An idler gear turns on a fixed 25 mm pin and must not wander along it. Design the spacer that fills the pin between the gear and a fixed plastic sleeve.

Positions along the pin, from one zero: the sleeve ends at −5.9 mm and the gear's face lies at 22 mm. The sleeve is 36 mm in diameter. The gear has a 32 mm bearing cup in its bore and a root diameter of 110 mm.

Neighbouring sprockets turn on pins 131.95 mm away, with a tip radius of 80.5 mm. The gears are straight-toothed, so there is hardly any axial force. The idler turns at up to 49 rpm. No lubrication is planned here. The yearly need is 960.

The gear rubs on this piece without grease, so I choose acetal. At 49 rpm the speed at the collar's rim is only 0.19 m/s, and the axial force is small.

The space is 27.9 mm long. The collar is 27.1 mm, which leaves 0.8 mm in all, so it cannot clamp the gear. Its 25.2 mm bore slips over the pin.

An outside diameter of 72 mm gives the gear a broad face to lean on, well outside the 32 mm bearing cup, and so keeps pressure and wear low. It doesn't keep the gear from tilting: 0.8 mm of play across 72 mm would allow 0.6°, and the bearing in the gear's bore stops it well before that. The sprockets leave room for a radius of 51 mm; this one is 36 mm. All edges are chamfered 0.5 mm. It is a plain ring, turned from rod.

The part in CadQuery (millimetres):

```python
"""Idler collar. The pin's axis is z; the end toward the sleeve lies on z = 0, which is -5.5 mm in the brief's positions."""

import cadquery as cq

CHAIN_ROW_Y = 22
SPROCKET_W = 11
SPROCKET_L = CHAIN_ROW_Y + SPROCKET_W / 2
COLLAR_D = 72
END_PLAY = 0.4
LOOSE_BORE = 25.2
EDGE = 0.5

COLLAR_L = SPROCKET_L - END_PLAY

result = (
    cq.Workplane("XY")
    .circle(COLLAR_D / 2)
    .circle(LOOSE_BORE / 2)
    .extrude(COLLAR_L)
    .faces("<Z or >Z")
    .edges()
    .chamfer(EDGE)
)
```
